- Flap behind the cartridge opening of a tape drive. It keeps dust out, and an incoming cartridge pushes it inward. One per drive, 50,000 a year.
- Datum: the hinge axis, and the opening's mid-width.
- Opening: 98 mm wide, 15.7 mm high. Its floor is 0.4 mm above the axis, and the panel's rear face 0.4 mm in front of it.
- Opened to 90 degrees, the flap must not stand above the opening's floor.
- Bearings: grooves 2.0 mm wide, from 49.1 to 52.6 mm on the right and 49.1 to 53.2 mm on the left. The left one continues 2.9 mm wide to 59.4 mm.
- A closing spring sits on the axis in that wider part. Its bore is 2.05 mm and its length 3.4 mm.
- To let a cartridge out, a lever 60.5 to 61.6 mm left of centre presses down 5 mm from the axis, 32 degrees behind vertical.
- The panel is flame-retardant plastic; indoor use.

Flap, hinge pins and crank are one moulding in ABS V0, the same class of plastic as the panel around it.

The flap is 100 x 16.3 mm and 1.5 mm thick. It overlaps the opening by 1 mm at each side, 0.4 mm below and 0.2 mm above. Its front face lies 0.4 mm ahead of the axis. When the flap has turned 90 degrees, that face is level with the opening's floor and the cartridge slides over it.

The pins are 1.8 mm thick, with 0.2 mm of play in their grooves. The left one runs on to 59.2 mm and carries the spring.

A 1.5 mm web beside the spring holds a second 1.8 mm pin, 5 mm from the axis. It reaches out to 62 mm, past the lever's full width. Two shallow grooves mark the front face.

The model, in FreeCAD:

```python
"""Door. x along its pins, the face toward +z."""

import FreeCAD as App
import Part
from FreeCAD import Vector
from math import cos, radians, sin


def polar(r, angle, about=(0, 0)):
    return about[0] + r * cos(radians(angle)), about[1] + r * sin(radians(angle))


MID = -3.5  # centre line of the cartridge
MOUTH_W = 98
DOOR_W, DOOR_T, DOOR_H, DOOR_PIN, DOOR_FACE = 100, 1.5, 16.3, 1.8, 0.4
DOOR_CRANK, DOOR_CRANK_AT, DOOR_CRANK_X = 5, 58, (-57, -58.5, -65.5)  # its web, and the end of the pin that the opener presses
DOOR_COIL_X = -62.2


def boss(point, d, x0, x1, seam):
    """A round boss from x0 to x1, its seam on the side given."""
    axis = Vector(1, 0, 0)
    cylinder = Part.makeCylinder(d / 2, abs(x1 - x0))
    cylinder.Placement = App.Placement(
        Vector(min(x0, x1), *point),
        App.Rotation(seam, axis.cross(seam), axis, "ZXY"),
    )
    return cylinder


DOOR_ENDS, DOOR_CRANK_PIN = {-1: DOOR_COIL_X - 0.5, 1: MID + DOOR_W / 2 + 2.4}, polar(DOOR_CRANK, DOOR_CRANK_AT - 90)

web, crank, end = (x - MID for x in DOOR_CRANK_X)

door = Part.makeBox(DOOR_W, DOOR_H, DOOR_T, Vector(-DOOR_W / 2, 0, DOOR_FACE - DOOR_T))
for x in (-44, 44):
    door = door.cut(Part.makeBox(2, 11, 0.8, Vector(x - 1, 7.5 - 5.5, DOOR_FACE - 0.4)))
for side in (-1, 1):
    door = door.fuse(
        boss((0, 0), DOOR_PIN, side * (MOUTH_W / 2 + 0.3), DOOR_ENDS[side] - MID, seam=Vector(0, -1, 0))
    )

# The web is flat-sided and tangent to both pins, which round its ends
r = DOOR_PIN / 2
points = [
    polar(r, DOOR_CRANK_AT),
    (r / cos(radians(DOOR_CRANK_AT)), 0),
    (DOOR_CRANK_PIN[0] + r, 0),
    (DOOR_CRANK_PIN[0] + r, DOOR_CRANK_PIN[1]),
    DOOR_CRANK_PIN,
    polar(r, DOOR_CRANK_AT - 180, DOOR_CRANK_PIN),
    polar(r, DOOR_CRANK_AT - 180),
]
outline = Part.makePolygon([Vector(web, y, z) for y, z in points + points[:1]])
crank_web = Part.Face(outline).extrude(Vector(crank - web, 0, 0))
crank_pin = boss(DOOR_CRANK_PIN, DOOR_PIN, web, end, seam=Vector(0, 0, -1))

result = door.fuse(crank_web.fuse(crank_pin).removeSplitter()).removeSplitter()
Part.show(result)
```
